Under the lid of an ash vacuum cleaner hangs a round filter cartridge. The frame carries it, with a wire gauze below that stops embers. Datum: tank axis; heights from the floor.

- Cartridge: case radius 99.5, from 253 up to 299; above that a rim of radius 112. Two 4 mm pegs, 2.5 long, point down from the rim at 0° and 180°, radius 108.5.
- Gauze: a 200 mm disc, 0.5 mm thick, held against the case's lower edge.
- Two locking handles at ±90°, 19 mm wide, turn on 3 mm pins at radius 119.3, height 288. The pins must be fast in the frame. Each handle has a sprung bump that reaches in to radius 108.9 at height 288 and needs an edge to click under.
- Load: 100 N downward, shared by the handles.
- Tank wall: radius 149.5.
- All air passes through, with ash up to 40 °C and stray embers.
- 60,000 a year.

The frame is a basket that takes gauze and cartridge from above. It is injection moulded in flame-retardant PP, as embers may strike it.

The basket's wall is 2.5 mm thick, with 1° of draft. Its floor ends at 252.5, so the case's edge clamps the gauze on a ledge between radius 96 and 100. Six spokes, 4 mm wide, and a small hub carry the gauze and leave most of the floor open.

A flange of radius 113 lies under the cartridge's whole rim and passes the load into it. Two 4.3 mm holes take the pegs and keep the cartridge from turning.

Each handle sits between two lugs, 3.2 mm thick and 19.8 mm apart, which hang from the flange and run into the basket. Their holes are 3.1 mm, tight enough for a knurled pin; slides form them. Between the lugs a short rib ends at 289.25, just over the handle's bump. That is the edge it clicks under.

The part in CadQuery (millimetres):

```python
"""Filter frame."""

import math
import cadquery as cq

WALL, PLAY = 2.5, 0.3
DRAFT = 0.7
TIGHT = 3.1
COLLAR_R = 110
FRAME_TOP = 299
FRAME_Z = 250
BASKET_R = 104
PEG_R = 108.5
PEG = 4
GRIP_PIN = (119.3, 288)
GRIP_HALF = 9.5
CLICK_R = 9.7


def tan(angle):
    return math.tan(math.radians(angle))


def cup(r, depth, draft):
    """A round body hanging from the frame's top, r at the top and narrowing downward."""
    return (
        cq.Workplane("XZ", origin=(0, 0, FRAME_TOP))
        .polyline([(0, 0), (r, 0), (r - depth * tan(draft), -depth), (0, -depth)])
        .close()
        .revolve(360, (0, 0, 0), (0, 1, 0))
    )


y, z = GRIP_PIN
top = cq.Plane(origin=(0, 0, FRAME_TOP), xDir=(1, 0, 0), normal=(0, 0, -1))  # looks down into the frame

collar = cq.Workplane(top).circle(COLLAR_R + 3).extrude(WALL)

# lugs for a handle
lugs = (
    cq.Workplane(top)
    .rarray(2 * (GRIP_HALF + 2), y + 2 + BASKET_R, 2, 2)
    .rect(3.2, y + 8 - BASKET_R)
    .extrude(FRAME_TOP - z + 5, taper=DRAFT)
)
pin_holes = (
    cq.Workplane("YZ")
    .pushPoints([(-y, z), (y, z)])
    .circle(TIGHT / 2)
    .extrude(20, both=True)
)
peg_holes = (
    cq.Workplane(top)
    .pushPoints([(-PEG_R, 0), (PEG_R, 0)])
    .circle((PEG + PLAY) / 2)
    .extrude(WALL)
)

# the handle clicks under this rib
rib_y = y - CLICK_R - 3.5
ribs = (
    cq.Workplane(top)
    .pushPoints([(0, -rib_y), (0, rib_y)])
    .rect(3, 7)
    .extrude(FRAME_TOP - z - 1.25, taper=DRAFT)
)

# openings in the floor, between the spokes and around the hub
windows = cq.Workplane("XY", origin=(0, 0, FRAME_Z)).circle(96).circle(12).extrude(WALL)
spoke = cq.Workplane("XY", origin=(0, 0, FRAME_Z)).rect(200, 4).extrude(WALL)
for angle in (0, 60, 120):
    windows = windows.cut(spoke.rotate((0, 0, 0), (0, 0, 1), angle))

result = (
    cup(BASKET_R, FRAME_TOP - FRAME_Z, 1)
    .union(collar)
    .union(lugs)
    .cut(pin_holes)
    .cut(peg_holes)
    .union(ribs)
    .cut(cup(BASKET_R - WALL, FRAME_TOP - FRAME_Z - WALL, 1))
    .cut(windows)
)
```
